The hub joins a track sprocket to its gearmotor's shaft, and its outer end runs on a support bearing. Take the shaft's shoulder as zero and measure outward.

The shaft is 25 in diameter and 40 long from the shoulder, with an M8 thread in its end and a DIN 6885 key, 8 × 7 × 32. An M8 flange bolt with a washer, 30 across and 8 thick, holds the hub on; the bolt's head is 8.1 high. The sprocket is a 12 mm plate with a 54.2 bore, and its middle plane is at 27. The support bearing is 40 outside and 16 wide, with its outer face at 76. Its outer ring turns with the hub.

Torque peaks at 90 N m in both directions. Mud and water get everywhere. We build 1,200 a year.

Everything here is round about one axis, so the hub is turned from a sawn billet and the keyway is broached. S235 is enough: 90 N m at 12.5 mm radius is 7,200 N on the key, and over 24 × 3 mm of contact that is 100 MPa. It also welds readily to the sprocket.

The outside is 60 in diameter up to 21, then 54 to the end. The step sets the sprocket's plane before welding.

The keyed bore is 41 long, 1 mm more than the shaft, so the washer clamps the hub against the shoulder and not the shaft's end. Beyond it the bore opens to 34, which clears the washer and bolt head. It also lets the broach run out, as the keyway reaches only 15.8 from the axis.

The last 16 mm is the bearing seat. It is 0.02 under 40, because a turning outer ring would creep in a loose seat. A 7 mm wall remains around it.

CAD program (CadQuery, mm):

```python
"""Sprocket hub."""

import cadquery as cq

TRACK_Y = 391
SEAT_PRESS = 0.02
SPROCKET_T = 12
DRIVE_HUB_Y, DRIVE_HUB_L, DRIVE_HUB_D, DRIVE_HUB_SEAT = 364, 76, 60, 54
DRIVE_HUB_KEYED, DRIVE_HUB_ROOM = 41, 34
DRIVE_HUB_COLLAR = TRACK_Y - SPROCKET_T / 2 - DRIVE_HUB_Y
SHAFT_D = 25
KEY_W = 8
KEYWAY_TO = 15.8
SUPPORT_BEARING = (17, 40, 16)  # 2203-2RS: it aligns itself with the two in the gearbox


def turned(profile):
    """A body of revolution about z, from its half section (radius, height)."""
    return cq.Workplane("XZ").polyline(profile).close().revolve(360, (0, 0), (0, 1))


def keyway(z0, z1):
    return cq.Workplane("XY", origin=(0, 0, z0)).box(KEYWAY_TO, KEY_W, z1 - z0, centered=(False, True, False))


SUPPORT_SEAT = SUPPORT_BEARING[1] - SEAT_PRESS
DRIVE_HUB = [(DRIVE_HUB_D / 2 - 0.5, 0), (DRIVE_HUB_D / 2, 0.5), (DRIVE_HUB_D / 2, DRIVE_HUB_COLLAR), (DRIVE_HUB_SEAT / 2, DRIVE_HUB_COLLAR), (DRIVE_HUB_SEAT / 2, DRIVE_HUB_L - 1), (DRIVE_HUB_SEAT / 2 - 1, DRIVE_HUB_L)]
DRIVE_HUB_BORE = [(SHAFT_D / 2 + 0.5, 0), (SHAFT_D / 2, 0.5), (SHAFT_D / 2, DRIVE_HUB_KEYED), (DRIVE_HUB_ROOM / 2, DRIVE_HUB_KEYED), (DRIVE_HUB_ROOM / 2, DRIVE_HUB_L - SUPPORT_BEARING[2]),
                  (SUPPORT_SEAT / 2, DRIVE_HUB_L - SUPPORT_BEARING[2]), (SUPPORT_SEAT / 2, DRIVE_HUB_L - 0.6), (SUPPORT_SEAT / 2 + 0.6, DRIVE_HUB_L)]

hub = turned(DRIVE_HUB + DRIVE_HUB_BORE[::-1]).cut(keyway(0, DRIVE_HUB_KEYED))

result = hub
```
